This gear makes the first reduction in a drum motor, from the rotor's pinion to a layshaft. One side face, set against a shoulder of the layshaft, is the datum.

- The pinion has 14 straight teeth of module 0.9, 20 degrees, profile shift +0.5, on 40.5 mm centres. Its teeth reach from 1 mm beyond the datum to 19 mm the other way.
- Speed drops from 1,135 to 209 rpm; the layshaft receives 34 N m, and about three times that at starting.
- The layshaft's seat is 18.025 mm across, with a 6 x 6 x 14 mm key.
- The gear goes sideways into a housing pocket 24 mm wide, which extends 3 mm past the datum.
- During assembly the drum slides along the axis past the gear, with a round opening of 71 mm centred on it.
- It dips in food-grade gear oil.
- We build 600 motors a year, with one gear each.

With 14 teeth on the pinion, 1,135 / 209 asks for 76 here. The centres are the plain 0.9 × (14 + 76) / 2 = 40.5 mm, so the pinion's shift of +0.5 needs -0.5 on this gear.

That gives a tip diameter of 69.3 mm, which passes the drum's 71 mm opening with 0.85 mm all round. The gear is 18 mm wide. It leaves 3 mm on each side in the pocket, and the pinion's teeth stand 1 mm past both faces, so the whole width carries load.

At the pitch circle the teeth take 34.2 N m / 0.0342 m = 1,000 N. They are hobbed in 16MnCr5 and case hardened. The blank is a flat disc without a hub, so the hob runs out freely at both faces.

The 18 mm bore gives 0.025 mm of press on the layshaft. A keyway through the full width backs up the press when starting torque triples the load. Chamfers of 0.5 mm lead the shaft in.

CAD program (CadQuery, mm):

```python
"""First gear."""

from math import acos, cos, degrees, hypot, pi, radians, sin, tan
import cadquery as cq

GEAR_KEY = (14, 6, 6, 3.5, 2.8)
FIRST_GEAR = (0.9, 76, -0.5)
BACKLASH = 0.06
GEAR_W = 18
GEAR_BORE = 18


def polar(r, angle):
    return r * cos(radians(angle)), r * sin(radians(angle))


def pitch_r(gear, addendum=0):
    module, teeth, shift = gear
    return module * (teeth / 2 + shift + addendum)


def toothing(gear, tip=1, root=1.25, backlash=BACKLASH):
    """Involute teeth, 20 degrees, one of them on +x."""
    module, teeth, shift = gear
    alpha = radians(20)
    base = module * teeth / 2 * cos(alpha)
    start = hypot(base, module * (teeth / 2 * sin(alpha) - (1 - shift) / sin(alpha)))

    def half(r):
        turn = acos(base / r)
        return degrees((pi / 2 + 2 * shift * tan(alpha) - backlash) / teeth + tan(alpha) - alpha - tan(turn) + turn)

    radii = [start + (pitch_r(gear, tip) - start) * k / 3 for k in range(4)]
    step = 360 / teeth
    outline = cq.Workplane("XY").moveTo(*polar(start, -half(start)))
    for k in range(teeth):
        at = 360 * k / teeth
        rising = [polar(r, at - half(r)) for r in radii]
        falling = [polar(r, at + half(r)) for r in reversed(radii)]
        outline = (
            outline.spline(rising[1:], includeCurrent=True)
            .threePointArc(polar(radii[-1], at), falling[0])
            .spline(falling[1:], includeCurrent=True)
            .threePointArc(polar(pitch_r(gear, -root), at + step / 2), polar(start, at + step - half(start)))
        )
    return outline.close()


def hub_keyway(key, d, z0, z1):
    return (
        cq.Workplane("XY", origin=(0, 0, z0))
        .box(d / 2 + key[4], key[1], z1 - z0, centered=(False, True, False))
    )


GEAR_TIP = 2 * pitch_r(FIRST_GEAR, 1)

blank = (
    cq.Workplane("XY")
    .circle(GEAR_TIP / 2)
    .circle(GEAR_BORE / 2)
    .extrude(GEAR_W)
    .edges("%CIRCLE")
    .chamfer(0.5)
)

result = (
    blank
    .intersect(toothing(FIRST_GEAR, tip=1.05).extrude(GEAR_W))
    .cut(hub_keyway(GEAR_KEY, GEAR_BORE, 0, GEAR_W))
)
```
